In a twelve-tooth motor stator, wire is needle-wound round each tooth, and this piece guides it over the end of the tooth and insulates it there. The tooth is 4 mm wide from 17 to 26.6 mm off the motor's axis, with a 6.8 mm wide shoe inside that, down to the 31 mm bore, and the yoke outside it, up to a radius of 30 mm. Slot paper stands 3 mm out of the stack on both sides of the tooth. The coil, of 0.45 mm wire, builds up 1.15 mm at the shoe and 3.7 mm at the yoke, and at one end a flat wiring board rests 7.5 mm above the stack. The winding reaches 140 °C and is potted afterwards. With two to a tooth, 72,000 are used a year.

At 72,000 a year this is a moulding. PBT with 30% glass stays stiff at 140 °C, and the grade is flame-retardant.

The saddle over the tooth is 4 mm wide, so it drops between the two paper cuffs. It is 3.4 mm high: the wire turns over the plastic 0.4 mm above the paper's edge and does not crush it. Its top edges are rounded to 0.4 mm.

A cheek at each end keeps the turns in place. Both are 7.5 mm high, so at one end of the stack they carry the wiring board; at the yoke the coil reaches 3.4 + 3.7 = 7.1 mm, so it stays under the board. The inner cheek is 6.2 mm wide, within the shoe, and stops 0.3 mm short of the bore. The outer one is 12.4 mm wide, a little more than the coil.

The saddle is cored from below, which leaves walls of about 1.2 mm like the cheeks. The upright faces have draft towards the top.

The model, in CadQuery:

```python
"""Tooth insulator. Carries the coil over the end of a tooth that points along x; it sits between the cuffs of two liners."""

import cadquery as cq

TOOTH_W = 4
SHOE_AT = 17
YOKE_AT = 26.6
LINER_CUFF = 3
BOBBIN_CAP, BOBBIN_H, BOBBIN_CHEEK, BOBBIN_DRAFT = 3.4, 7.5, 1.2, 0.55
BOBBIN_INNER_W, BOBBIN_OUTER_W = 6.2, 12.4
COIL_CORE_R = BOBBIN_CAP - LINER_CUFF


def drafted_block(x0, x1, width, top, draft=BOBBIN_DRAFT):
    """A block of the tooth insulator, from the end of the stack up to top."""
    return (
        cq.Workplane("XY")
        .moveTo((x0 + x1) / 2, 0)
        .rect(x1 - x0, width)
        .extrude(top, taper=draft)
    )


BOBBIN_CHEEKS = [(SHOE_AT - BOBBIN_CHEEK, SHOE_AT, BOBBIN_INNER_W), (YOKE_AT, YOKE_AT + BOBBIN_CHEEK, BOBBIN_OUTER_W)]


def insulator_core():
    return drafted_block(SHOE_AT, YOKE_AT, TOOTH_W - 2 * BOBBIN_CHEEK, BOBBIN_CAP - BOBBIN_CHEEK, 2)


insulator = (
    drafted_block(SHOE_AT - 0.5, YOKE_AT + 0.5, TOOTH_W, BOBBIN_CAP)
    .faces(">Z")
    .edges("|X")
    .fillet(COIL_CORE_R)
)
for cheek in BOBBIN_CHEEKS:
    insulator = insulator.union(drafted_block(*cheek, BOBBIN_H))

result = insulator.cut(insulator_core())
```
